Shelf for two cameras, 0.9 m above the ground on a light rover's mast.

- Datum: x right and y forward from the rear axle.
- Three round posts, 10 mm in diameter, pass through at (−47, 160), (47, 160) and (0, 105).
- Crop camera: foot 50 × 32, middle at (−58, 126), on stick-on pads, looking left; 50 g.
- Line camera: foot 64 wide, from y 122 to 192, middle at x 6. It tilts down over the front edge to see the floor; 70 g.
- The shelf should also brace the posts against each other.
- Every gram at this height brings tipping nearer.
- Damp, up to 45 °C.
- Five a year.

The two feet and three posts need a broad shelf, yet it must weigh next to nothing. Rigid polystyrene foam does both. A slab of 196 × 100 × 25 mm is 490 cm³ and weighs about 17 g, while 6 mm plywood of the same outline would weigh about 75 g.

The thickness is for the posts. Each 10.2 mm hole gives a glue face 25 mm long, so the soft material still holds the posts square to the shelf.

The slab runs from y 94 to 194. Its front edge ends 2 mm ahead of the line camera's foot, so that camera can look down past it. At the left it reaches x −98, 15 beyond the crop camera's foot.

It is sawn from sheet and drilled in a jig that sets the three holes to each other. The cameras' pads spread their weight, so no screw has to hold in foam.

CAD program (OpenSCAD, mm):

```openscad
// White shelf.

$fn = 96;

POST_D = 10;
POST_X = 47;
POST_Y = 160;
REAR_POST_Y = 105;
POSTS = [[-POST_X, POST_Y], [POST_X, POST_Y], [0, REAR_POST_Y]];
POST_HOLE = POST_D + 0.2;
WHITE_SHELF = [196, 100, 25];
WHITE_SHELF_Y = 94;
eps = 0.01;

difference() {
    translate([-WHITE_SHELF[0] / 2, WHITE_SHELF_Y, 0])
        cube(WHITE_SHELF);
    for (at = POSTS)
        translate([at[0], at[1], -eps])
            cylinder(d = POST_HOLE, h = WHITE_SHELF[2] + 2 * eps);
}
```
